This is the front end of a drone's battery tube. It meets the water first, keeps 300 m of sea out, and holds the plug that lets trapped gas escape.

Take the tube's end face as datum. The tube is 65 mm outside. Going in, it has a mouth of 62.4 narrowing to a 61 mm seal bore at 2 mm, then M60 x 1 from 13 to 25 mm deep. Sealing is by two O-rings of 2 mm cord, sold with a 57 mm bore. A rubber ring on the battery pack, 57.6 outside and 40 inside, must be pressed by your part at 24 mm depth. A zinc anode at the battery's other end protects your part too, through metal contact in the M60 x 1 thread.

The vent plug is M10 x 1, 10 mm long, with a 13 mm head and its own face seal. It goes at the tip, on the axis. Two per vehicle, 80 yearly. Keep it light: weight costs foam elsewhere.

A round nose suits both the flow and the pressure, and every surface is concentric, so it is turned from 6061 bar and hard anodised. The threads are masked in anodising, because bare metal in the M60 x 1 thread is the nose's path to the zinc.

Outside, a 65 mm ball shape begins 6 mm in front of the tube's face and ends in a 16 mm flat, where the vent plug's 13 mm head can seal. Behind that flat the metal is 15.5 mm thick, enough for the plug's whole thread. The rest is hollowed to 52 mm with an 8 mm corner radius, and the domed wall stays at least 4.8 mm thick.

Water gets behind the shoulder as far as the first O-ring, so the seal bore counts: pressure pushes the shoulder onto the tube with 3 x π/4 x 61² = 8.8 kN, and the thread carries none of the depth load. The two O-ring grooves are 57.8 mm in diameter. They stretch the rings 1.4% and squeeze them 20%. They lie in front of the thread, which has a relief at its start. The end face at 24 mm bears on the rubber.

The part in FreeCAD (millimetres):

```python
"""Battery nose."""

import math
import FreeCAD as App
import Part
from FreeCAD import Vector

PORT_THREAD = 10
SQUEEZE = 0.8  # groove depth over cord
SEAL_PLAY = 0.08  # H8/f7
BATTERY_D = 65
BATTERY_SEAL = 61
BATTERY_THREAD = 60
RELIEF_W = 2
PLUG_L = 24
NOSE_BORE = 52
PLUG_LAND_L = 12
PLUG_GROOVES = (-3.5, -8)
SMALL_CORD, SMALL_GROOVE_W = 2, 2.65
BATTERY_NOSE_Z, BATTERY_TIP_R = 6, 8
BATTERY_TIP_Z = BATTERY_NOSE_Z + math.sqrt((BATTERY_D / 2) ** 2 - BATTERY_TIP_R**2)
BATTERY_NOSE_FLOOR = 22


def half_section(*points):
    """The half section of a round piece through (r, z); a third figure is the radius of an arc to that point, positive if it bulges outward on the way up."""
    edges = []
    for a, b in zip(points, (*points[1:], points[0])):
        start, end = Vector(a[0], 0, a[1]), Vector(b[0], 0, b[1])
        if len(b) > 2:
            chord = end - start
            rise = abs(b[2]) - math.sqrt(b[2] ** 2 - (chord.Length / 2) ** 2)
            side = Vector(chord.z, 0, -chord.x) / chord.Length
            middle = (start + end) / 2 + side * math.copysign(rise, b[2])
            edges.append(Part.Arc(start, middle, end).toShape())
        else:
            edges.append(Part.LineSegment(start, end).toShape())
    return Part.Face(Part.Wire(edges))


def revolve(section):
    return section.revolve(Vector(0, 0, 0), Vector(0, 0, 1), 360)


def groove(d, width, z, outer):
    """A groove down to diameter d, from z downward."""
    return revolve(half_section((d / 2, z - width), (outer / 2, z - width), (outer / 2, z), (d / 2, z)))


PLUG_RELIEF_D = BATTERY_THREAD - 1.6
PLUG_LAND_D = BATTERY_SEAL - SEAL_PLAY
PLUG_SPIGOT = [(BATTERY_THREAD / 2 - 0.7, -PLUG_L), (BATTERY_THREAD / 2, 0.7 - PLUG_L), (BATTERY_THREAD / 2, -PLUG_LAND_L), (PLUG_LAND_D / 2, 1 - PLUG_LAND_L), (PLUG_LAND_D / 2, 0), (BATTERY_D / 2, 0)]
PLUG_GROOVE_D = BATTERY_SEAL - 2 * SQUEEZE * SMALL_CORD
NOSE_OUTSIDE = [(BATTERY_D / 2, BATTERY_NOSE_Z), (BATTERY_TIP_R, BATTERY_TIP_Z, BATTERY_D / 2)]


def plug_inside(bore, floor):
    return [(bore / 2 - 8, floor), (bore / 2, floor - 8, -8), (bore / 2, -PLUG_L)]


outside = NOSE_OUTSIDE
bore = NOSE_BORE
floor = BATTERY_NOSE_FLOOR
thread = PORT_THREAD

plug = revolve(half_section((thread / 2, floor), *plug_inside(bore, floor), *PLUG_SPIGOT, *outside, (thread / 2, outside[-1][1])))
for z in PLUG_GROOVES:
    plug = plug.cut(groove(PLUG_GROOVE_D, SMALL_GROOVE_W, z, BATTERY_D))
plug = plug.cut(groove(PLUG_RELIEF_D, RELIEF_W, -PLUG_LAND_L, BATTERY_D))

result = plug
Part.show(result)
```
